Floor of the cargo bay in a small delivery aircraft, 60 a year. Datum in mm: x aft from the nose, y from the middle, top face level with the door sill.
- Spans two bulkheads, 6 thick, whose facing sides lie at x 578 and 909. Both have slots 30 wide at y ±56.
- The body leaves 240 between its sides.
- Two beams on edge, 4 thick, run underneath at y ±80 and are bonded on.
- Carries a box 250 x 200, centred at x 743, that weighs 5 kg; a hard landing makes it press with 220 N.
- Two straps, 25 wide and 1.2 thick, pass round box and floor at x 675 and 811.
- A hand must reach through it to pins under the bay, near the rear bulkhead at y ±59.
- As light as it can be; the air is damp and salty.

The beams carry the load to the bulkheads, so the floor only has to bridge 160 mm between them. Birch plywood of 4 mm does that, bonds well to beams and bulkheads, and comes off the laser finished. Varnish keeps the damp out.

The plate is 331 x 230, with four tabs that fill the 6 mm bulkheads. The box is wider than the beams' spacing, so much of the 220 N goes nearly straight into them. I can therefore open the middle. Two windows of 68 x 136 and two of 68 x 58 take out about a third of the area, and a 20 mm bar stays between the two small ones. All of them end at y ±68, inside the beams. The last window is also the way for the hand. The rear strap is bonded under the floor; at the brief's x 811 it would cross this window from x 798.5 to 823.5 and leave 35.5 mm behind it, and a flat hand needs about 55. So I depart from the brief there and put that strap and its two slots at x 778; it ends at x 790.5, and the whole 68 x 136 is free. I ask the beams' designer to move the rear strap's notches, 27 long and 2 deep, to x 778 too. Fastened, the strap crosses the rear end of the box's hand slots; it's undone before the box is lifted, so they're free when they're needed.

Strap slots are 27 x 4, close beside the box, so the webbing pulls down and not inward.

The part in build123d (millimetres):

```python
"""Cargo floor; its underside is z = 0, its top face z = 4. A hand reaches the rear legs' pins through the last window."""

from build123d import *

SIDES = (-1, 1)  # left, right
PLY_THIN = 4
PLY = 6
FRONT_X = 572
REAR_X = 909
FLOOR_HALF = 115
TAB = 30
CARGO_TAB_Y = 56
FLOOR_WINDOW = (68, 136)
STRAP_W, STRAP_T = 25, 1.2
CARGO_BOX = (250, 200, 140)
CARGO_X = 743
CARGO_STRAPS = (675, 778)  # the rear one passes just ahead of the hand's window


def about(size, middle=0):
    return middle - size / 2, middle + size / 2


def window(xs, ys, r=0, mode=Mode.SUBTRACT):
    """In a sketch: a rectangle between two x and two y."""
    w, h = abs(xs[1] - xs[0]), abs(ys[1] - ys[0])
    with Locations((sum(xs) / 2, sum(ys) / 2)):
        RectangleRounded(w, h, r, mode=mode) if r else Rectangle(w, h, mode=mode)


CARGO_BAY = (FRONT_X + PLY, REAR_X)


def tabs(xs, y, width=TAB):
    for middle in {-y, y}:
        window(xs, about(width, middle), mode=Mode.ADD)


def strap_slots(stations, half):
    for x in stations:
        for side in SIDES:
            window(about(STRAP_W + 2, x), about(4, side * (half + STRAP_T / 2)), 1)


front, back = CARGO_BAY
with BuildPart() as floor:
    with BuildSketch():
        window(CARGO_BAY, about(2 * FLOOR_HALF), mode=Mode.ADD)
        tabs((front - PLY, back + PLY), CARGO_TAB_Y)
        strap_slots(CARGO_STRAPS, CARGO_BOX[1] / 2)
        for side in SIDES:
            window(about(FLOOR_WINDOW[0], CARGO_X + side * 82), about(FLOOR_WINDOW[1]), 14)
            window(about(FLOOR_WINDOW[0], CARGO_X), (side * 10, side * FLOOR_WINDOW[1] / 2), 14)
    extrude(amount=PLY_THIN)

result = floor.part
```
